Two lip seals keep glue from climbing a valve's stem. This part holds the lower one down in the body and carries the upper one.

Measure from its lower face, which rests on a shoulder in a 10 mm bore; the shoulder runs from 8.2 to 10 mm across. The lower seal's heel, 7.45 mm across, ends flush with that shoulder. The upper seal drops in from above: heel 7.45 x 1.2 mm, then a lip 5 mm across and 1.9 mm long pointing down, with a 5 x 1.5 O-ring round it. An 8 x 1 O-ring seals this part in the bore. A gland with a flat face 9.3 mm across clamps it from above and must not crush the seals. The 3.97 mm stem passes through without touching.

Glue at 30 kgf/cm², on the area between bore and stem, lifts it and the upper seal together with 195 N. Height may be up to 7 mm; 1,500 a year.

The clamp force has to pass through metal, so this is a rigid ring of stainless 303, which also stands the glue. Pocket, groove and outside are turned in one holding, which keeps the upper lip on the stem's axis.

It is 6 mm high. The upper pocket is 7.5 mm across and 3.2 mm deep: 1.2 mm for the heel and 2 mm for lip and O-ring. Its mouth opens to 8.2 mm so the ring enters uncut, which leaves a rim from 8.2 to 9.3 mm for the gland to bear on.

The outer groove lies below the pocket, in the solid 2.8 mm floor. Beside the pocket, only 0.45 mm of wall would remain. Its depth of 0.8 mm gives the 1 mm ring about 20% squeeze. The 4.5 mm bore clears the stem by 0.27 mm a side.

The part in CadQuery (millimetres):

```python
"""Packing housing."""

import cadquery as cq

lead = 0.3  # lead-in on spigots, bores and shaft ends
pocket_lead, pocket_flare = 0.6, 0.35  # lead-in of the pocket that an O-ring is pushed into: its length, and how far it opens a side
pilot_play = 0.05  # a spigot in its register, on diameter
fine_groove_w, fine_groove_h = 1.4, 0.8  # radial groove for a 1 mm cord
heel_t = 1.2
lip_pocket_d, lip_pocket_h = 7.5, 2
packing_d = 10
stem_hole_d = 4.5
housing_h, housing_land = 6, 0.8


def half_section(*corners):
    """Sketch to revolve about Z, through corners given as (diameter, z)."""
    return cq.Workplane("XZ").polyline([(d / 2, z) for d, z in corners]).close()


def lip_pocket(mouth, floor):
    """Corners of the pocket for a lip and its O-ring, from the lead-in at its mouth to its floor."""
    way = 1 if floor > mouth else -1
    return [(lip_pocket_d + 2 * pocket_flare, mouth), (lip_pocket_d, mouth + way * pocket_lead), (lip_pocket_d, floor)]


d, root, floor = packing_d - pilot_play, packing_d - 2 * fine_groove_h, housing_h - heel_t - lip_pocket_h
housing = half_section(
    (stem_hole_d, 0), (d - 2 * lead, 0), (d, lead), (d, housing_land), (root, housing_land), (root, housing_land + fine_groove_w),
    (d, housing_land + fine_groove_w), (d, housing_h), *lip_pocket(housing_h, floor), (stem_hole_d, floor),
).revolve(360, (0, 0, 0), (0, 1, 0))

result = housing
```
